The front of a tiny camera's light cap, which also holds the lens stop.

Datum: optical axis, on the front edges of the cap's walls.
- The four walls are 0.1 mm thick and form a square, 2.3 mm outside.
- The upper and lower walls each have a tab in the middle, 1.2 mm wide, that projects 0.1 mm forward to locate this piece.
- The lens has a focal length of 1 mm. Its front is nominally 0.05 mm behind the datum face.
- Wanted: a working aperture near f/3, centred on the axis, and no direct sun on the sensor from the side.
- It is part of a panning head, so keep it light. Dry use.
- Ten a year.

A hole of 0.35 mm in front of a 1 mm lens gives 1 / 0.35 = f/2.9. The sheet is only 0.1 mm thick, so even at 35° off the axis the hole's own wall hides just a fifth of its width.

The plate is a 2.3 mm square that covers all four walls. Its upper and lower edges have notches, 0.1 mm deep and 1.4 mm wide, for the 1.2 mm tabs. The tabs end flush with the front. The 0.1 mm left on each side of a tab takes glue and cutting error, so the stop is centred by eye before the glue sets. These notches lie over the walls' edges, so they don't open into the cap.

Dark phenolic laminate blocks the light and weighs under 1 mg here. Hole and notches are cut by laser in one setting, which ties the stop's position to the outline.

The part in CadQuery (millimetres):

```python
"""Aperture plate."""

import cadquery as cq

SHEET = 0.1
FIT = 0.2  # a laser-cut opening is so much larger than what is set and glued in it
CAP_W = 2.3
CAP_TAB_W = 1.2
APERTURE_D = 0.35

windows = (
    cq.Workplane("XY")
    .pushPoints([(0, -CAP_W / 2), (0, CAP_W / 2)])
    .rect(CAP_TAB_W + FIT, 2 * SHEET)
    .extrude(SHEET)
)

result = (
    cq.Workplane("XY")
    .rect(CAP_W, CAP_W)
    .circle(APERTURE_D / 2)
    .extrude(SHEET)
    .cut(windows)
)
```
